- Upright rod beside a soldering iron. It carries the swivel clamps that aim the solder wire's needle.
- Heights are from the top of the ring that holds it. The ring is 8 mm thick and has a 4 mm reamed hole, 24 mm from the iron's axis, with an M3 set screw.
- The first swivel has a 4 mm reamed cross hole and grips the rod at -39 to -47. The needle's own clamp hangs from it at about -60.
- The setter needs at least 15 mm of downward adjustment for longer tips.
- Load: an accidental push of 10 N at the needle's clamp.
- Heat from a 450 °C tip close by, flux splashes, frequent wiping.
- 400 a year.

Both neighbours have 4 mm holes, so the diameter is settled and bright 303 bar can be used as it comes. Only the ends are worked: faced and given a 0.3 mm chamfer, so that the rod enters the reamed holes without scraping them.

Length is the real choice. The rod is 71 mm long. It ends 2 mm below the first swivel, so the swivel has a full grip, and it stands 22 mm above the ring. That upper length is the adjustment: the setter loosens one screw and slides the rod down.

A push of 10 N at the needle's clamp acts 52 mm below the ring's underside. That gives 520 / 6.3 = 83 MPa, so a knock doesn't leave the rod bent. Stainless steel stands the heat and the flux, and it has no coating for the set screws to mark.

CAD program (OpenSCAD, mm):

```openscad
// Needle rod. z = 0 lies 46 mm above the top of the ring, so the ring's top is at z = -46.

$fn = 96;

ROD_D = 4;
ROD_Z = [-95, -24];
CHAMFER = 0.3;

NEEDLE_ROD = [
    [0, ROD_Z[0]],
    [ROD_D / 2 - CHAMFER, ROD_Z[0]],
    [ROD_D / 2, ROD_Z[0] + CHAMFER],
    [ROD_D / 2, ROD_Z[1] - CHAMFER],
    [ROD_D / 2 - CHAMFER, ROD_Z[1]],
    [0, ROD_Z[1]]
];

rotate_extrude()
    polygon(NEEDLE_ROD);
```
